- Protects five leads where they leave a motor's aluminium frame and enter the connector box.
- Datum: the frame's flat outer face. The opening is a round-ended slot, 20 x 9 mm.
- The inner surface is a 120 mm bore, so the wall is 4.8 mm thick at the slot's middle and 5.6 mm at its ends.
- Leads: three of 2.4 mm and two of 1.3 mm across. They bend at both edges and vibrate.
- Other wires pass inside; nothing may stand more than 1.5 mm into the bore.
- It is put in by hand from outside, before the leads are drawn through. Sealing is done elsewhere.
- Motor heat, traces of oil. 6,000 a year.

Both metal edges must be covered, and the inner one is curved. The sleeve is 6 mm long, so it stands 1.2 mm into the bore at the slot's middle and still 0.4 mm at its ends. That stays within the 1.5 mm allowed.

A lip on the outside, 1.2 mm thick and 1.2 mm wider than the slot all round, covers the outer edge and stops the grommet from being pushed through.

The sleeve measures 20.2 x 9.2 mm, so it is squeezed by 0.1 mm a side and stays put until the leads come. They are drawn outward, though, and that way only this light squeeze would hold it, not the lip: a slip of 0.4 mm would bare the inner edge at the slot's ends. The lip's underside is therefore stuck to the frame, which is first wiped free of oil, with a thin film of rubber-to-metal adhesive that stands the motor's heat, and the adhesive sets before the leads are drawn through. The film is 0.1 mm thick at most, so the sleeve still stands over 0.2 mm past the inner edge at the slot's ends. The passage is 18 x 7 mm: the three thick leads take 7.2 mm of its 18 mm length side by side, which leaves room for the thin pair.

NBR stands the oil and is soft enough to press in by thumb. With only one lip, on the outside, the piece is pressed in a simple two-part mould and pulls straight out.

CAD program (build123d, mm):

```python
"""Lead grommet. Lines the opening in the frame"""

from build123d import *

LEAD_SLOT_L = 20
LEAD_SLOT_W = 9
GROMMET_WALL, GROMMET_L, GROMMET_LIP = 1, 6, 1.2

with BuildPart() as grommet:
    with BuildSketch():
        SlotOverall(LEAD_SLOT_L + 2 * GROMMET_LIP, LEAD_SLOT_W + 2 * GROMMET_LIP, rotation=90)
    extrude(amount=GROMMET_LIP)  # its underside is glued to the frame, as the leads are drawn outward
    with BuildSketch():
        SlotOverall(LEAD_SLOT_L + 0.2, LEAD_SLOT_W + 0.2, rotation=90)
    extrude(amount=-GROMMET_L)
    with BuildSketch():
        SlotOverall(LEAD_SLOT_L - 2 * GROMMET_WALL, LEAD_SLOT_W - 2 * GROMMET_WALL, rotation=90)
    extrude(amount=GROMMET_L, both=True, mode=Mode.SUBTRACT)

result = grommet.part
```
